- Pivot of a free sideways hinge between a hip crank and a thigh link, on a worn device.
- Fork: 38 mm wide outside, two cheeks of 8.9 mm, 6 mm reamed holes. Its outer face is the datum.
- Between the cheeks, the crank's 18 mm knuckle turns on two plastic bushes, bore 6, each 8 long, with their middles 12 mm apart.
- Worst load: 150 N at the cuff, 180 mm below and 86 mm inward of the pin. That makes 27 and 13 N m at right angles, together 30 N m, tending to tilt the pin.
- Swings with every step; no lubrication.
- Sweat, rain, and fingers nearby.
- A technician must remove it with hand tools.
- 240 pieces a year.

The load tilts the pin. Between cheek middles 29.1 mm apart, 30 N m makes 1,030 N. It acts 8.55 mm from the bush's middle: 1,030 × 8.55 / 20.9 = 420 MPa in a 6 mm pin. Soft stainless would bend, so I choose 420, turned, hardened through to 48 HRC and ground. It also resists sweat, and gives the plastic bushes a smooth, hard partner.

The shank is 5.97 mm, which slides into the reamed holes. A 9 mm head, 1.5 mm thick, stops it on one side.

On the other side an E-clip sits in a groove of 5 mm diameter, 0.15 mm outside the fork. The thinned section therefore lies beyond the bending load, and the hinge comes apart with one clip. Chamfers of 0.5 mm lead the pin in and leave no sharp rim.

CAD program (CadQuery, mm):

```python
"""Hinge pin."""

import cadquery as cq

FORK_W = 38
BUSH = (6, 8, 8)
PIN_HEAD, CLIP_GROOVE, CLIP_T = (9, 1.5), 5, 0.7

PIN_D, PIN_GROOVE_Z = BUSH[0] - 0.03, FORK_W + 0.15

head = (
    cq.Workplane("XY")
    .circle(PIN_HEAD[0] / 2)
    .extrude(-PIN_HEAD[1])
    .faces("<Z")
    .edges()
    .chamfer(0.5)
)
shank = (
    cq.Workplane("XY")
    .circle(PIN_D / 2)
    .extrude(PIN_GROOVE_Z + 2.5)
    .faces(">Z")
    .edges()
    .chamfer(0.5)
)
groove = (
    cq.Workplane("XY", origin=(0, 0, PIN_GROOVE_Z))
    .circle(PIN_HEAD[0] / 2)
    .circle(CLIP_GROOVE / 2)
    .extrude(CLIP_T + 0.1)
)

pin = head.union(shank).cut(groove)

result = pin
```
